A flush lid closes the bay of three AAA cells in a toy and again in its handset; children must not open it without a tool, and its screw has to stay with it. Take the bay's centre as origin and the outer face as height 0. The recess is 1.5 mm deep and 35.2 mm wide, from x = -31 to 26.7, and runs on as a rounded ear 8.4 mm wide about x = 30.6. There a 7 mm pocket, 3.4 mm deep, leads to an M2 thread. At the other end, two openings 5.6 mm wide, at y = ±12.5, let something reach 1.9 mm past the recess's edge, over the 1.5 mm floor and up to height 4.5. The cells lie 1.85 mm up and do not press on the lid. Two per set makes 400,000 a year.

One screw is enough if the far end hooks in. Two tabs, 5 mm wide, reach 1.6 mm beyond the lid's edge and slip over the floor of the recess as the lid is swung shut.

The plate is ABS, moulded, 1.5 mm thick to lie flush, with 0.2 mm of play all round. That is thin for a span of 35 mm, but a thumb can press it in by only 0.35 mm before it meets the cells.

At the ear the lid thickens to 3 mm over a 6.6 mm circle. This makes room for a counterbore 4.4 mm wide and 1.7 mm deep, which hides the screw's head, with 1.3 mm left under it. The pocket is 0.4 mm deeper than the lid is thick there, so a thin retaining washer on the screw fits behind the lid and keeps the two together. Four grooves, 0.3 mm deep, give the thumb a grip.

The part in CadQuery (millimetres):

```python
"""Battery lid."""

import cadquery as cq

WALL = 1.5
LID_X = (-30.8, 26.5)
LID_W = 34.8
LID_EAR = 8
LID_SCREW_X = 30.6
TAB_Y, TAB_W, TAB_REACH = 12.5, 5, 1.6


def lid_outline(height):
    plate = (
        cq.Workplane("XY", origin=(LID_X[0], 0, 0))
        .box(LID_X[1] - LID_X[0], LID_W, height, centered=(False, True, False))
        .edges("|Z")
        .fillet(1)
    )
    ear = cq.Workplane("XY", origin=(LID_X[1] - 1, 0, 0)).box(
        LID_SCREW_X - LID_X[1] + 1, LID_EAR, height, centered=(False, True, False)
    )
    ear_end = cq.Workplane("XY", origin=(LID_SCREW_X, 0, 0)).circle(LID_EAR / 2).extrude(height)
    return plate.union(ear).union(ear_end)


x = LID_X[0]
boss = cq.Workplane("XY", origin=(LID_SCREW_X, 0, WALL)).circle(3.3).extrude(WALL)

# tabs that hook over the shell's floor
tab = (
    cq.Workplane("XZ", origin=(0, TAB_Y, 0))
    .polyline([
        (x + 1.4, WALL),
        (x + 1.4, 2.9),
        (x - TAB_REACH, 2.9),
        (x - TAB_REACH, 1.9),
        (x - TAB_REACH / 2, WALL + 0.05),
        (x, WALL + 0.05),
        (x, WALL),
    ])
    .close()
    .extrude(TAB_W / 2, both=True)
)

# thumb grip
grip = cq.Workplane("XY").pushPoints([(-20 + 2.5 * k, 0) for k in range(4)]).box(1.2, 12, 0.6)

lid = (
    lid_outline(WALL)
    .union(boss)
    .union(tab)
    .union(tab.mirror("XZ"))
    .faces("<Z")
    .workplane(origin=(LID_SCREW_X, 0, 0))
    .cboreHole(2.2, 4.4, 1.7)
    .cut(grip)
)

result = lid
```
